- Holds an encoder's glass wheel on a robot joint's motor shaft.
- Heights in mm from the motor's mounting face.
- Shaft: ground, 4 across, warm in use, up to 7,200 rpm.
- Below: the motor pulley ends at 8.7. Its belt runs up to 8.4, is 10.7 across its back round the pulley, and has no upper guide.
- Glass wheel: 26 across, 0.6 thick, bore 6.06, underside at 13; bonded.
- Above: a 4 x 8 x 2 bearing from 16.8, whose inner ring, 5.3 across, needs backing, with 0.1 of end play.
- The encoder's reading head stands 8.5 from the axis and beyond.
- The wheel hides the four motor screws, so it must come off by hand and go back true.
- 120 a year.

The wheel has to run true, yet come off whenever the motor screws are needed. A push fit does both without a set screw, but it doesn't come off with the fingers alone. A new mount presses on the shaft with about 16 MPa over 33 mm², and so holds with some 100 N at a friction of 0.2. Pulled at the glass's rim, that makes about 300 MPa, where glass bears about 50. So a fork of spring steel is made with it, 14 mm wide and 1.2 mm thick with a 7.2 mm slot: it goes round the 7 mm neck and lifts the mount by its shoulder. Its handle is bent up past the glass and back over the shaft, where an M3 thumbscrew presses on the shaft's end and follows it into the bore. That keeps the pull on the axis, where a pull from one side would jam the mount, and 100 N takes under 0.1 N m at the screw, which the fingers give easily. Going back on takes as much force, so the same fork, its screw drawn back, presses the mount home by the top of its flange, while the shaft's other end is backed. Never pull or push on the glass. PA12 bears the motor's warmth and is springy enough to grip; the mount is printed from powder, and bore, seat, shoulder and the nose's end are milled in one set-up, their heights taken from the flange's underside. A height left as printed can be 0.2 mm out, which would use up the bearing's play. So the print gets 0.3 mm of stock on the milled faces; the model shows the mount at its finished sizes, and still lacks the fork.

Only the lower part grips: the bore is 3.92 mm up to height 11.6. Above that it opens to 4.06 mm and merely guides. If the mount gripped under the glass, the 6 mm seat would swell inside the wheel's bore and could crack it.

A 12 mm flange at the bottom keeps the belt from climbing off the motor pulley. A 9 mm shoulder carries the wheel. Its underside is flat for the fork, which has about 7 mm² beside its slot to lift by and so presses with 15 MPa, where PA12 bears about 45. On a slope it would bear on two points, dent them and squeeze the neck onto the shaft. The nose narrows to 5 mm and ends at 16.7, so it backs the bearing's inner ring alone and leaves the 0.1 mm of play.

The model, in FreeCAD:

```python
"""Code wheel mount."""

import FreeCAD as App
import Part
from FreeCAD import Vector

SHAFT_D = 4
MOTOR_TEETH_TOP = 8.7
CENTRE_SHOULDER_D = 5
TIP_Z = 16.8
END_FLOAT = 0.1  # end play between the nose and the bearing, so that the bearing isn't clamped
WHEEL_Z = 13
WHEEL_SEAT_D = 6
MOUNT_GRIP_Z, MOUNT_TOP = 11.6, TIP_Z - END_FLOAT  # the wheel's mount grips the shaft below the first, and is only guided above it, so that it doesn't swell in the glass
MOUNT_GRIP_D, MOUNT_GUIDE_D = SHAFT_D - 0.08, SHAFT_D + 0.06  # it stays tight on a warm shaft
LEAD_IN = 0.3


def turned(profile):
    """The solid of revolution of (diameter, z) points."""
    points = [Vector(d / 2, 0, z) for d, z in profile]
    face = Part.Face(Part.makePolygon(points + points[:1]))
    return face.revolve(Vector(0, 0, 0), Vector(0, 0, 1), 360)


# Finished sizes: the print has 0.3 more on the bore, seat, shoulder and nose's end. The shoulder is flat below, for the fork that lifts it
d, free = MOUNT_GRIP_D, MOUNT_GUIDE_D
mount = turned([(d + 2 * LEAD_IN, MOTOR_TEETH_TOP), (12, MOTOR_TEETH_TOP), (12, MOTOR_TEETH_TOP + 1.2), (7, MOTOR_TEETH_TOP + 1.2), (7, WHEEL_Z - 1.6), (9, WHEEL_Z - 1.6), (9, WHEEL_Z),
                (WHEEL_SEAT_D, WHEEL_Z), (WHEEL_SEAT_D, MOUNT_TOP - 2 * LEAD_IN), (CENTRE_SHOULDER_D, MOUNT_TOP), (free, MOUNT_TOP), (free, MOUNT_GRIP_Z), (d, MOUNT_GRIP_Z), (d, MOTOR_TEETH_TOP + LEAD_IN)])

result = mount
Part.show(result)
```
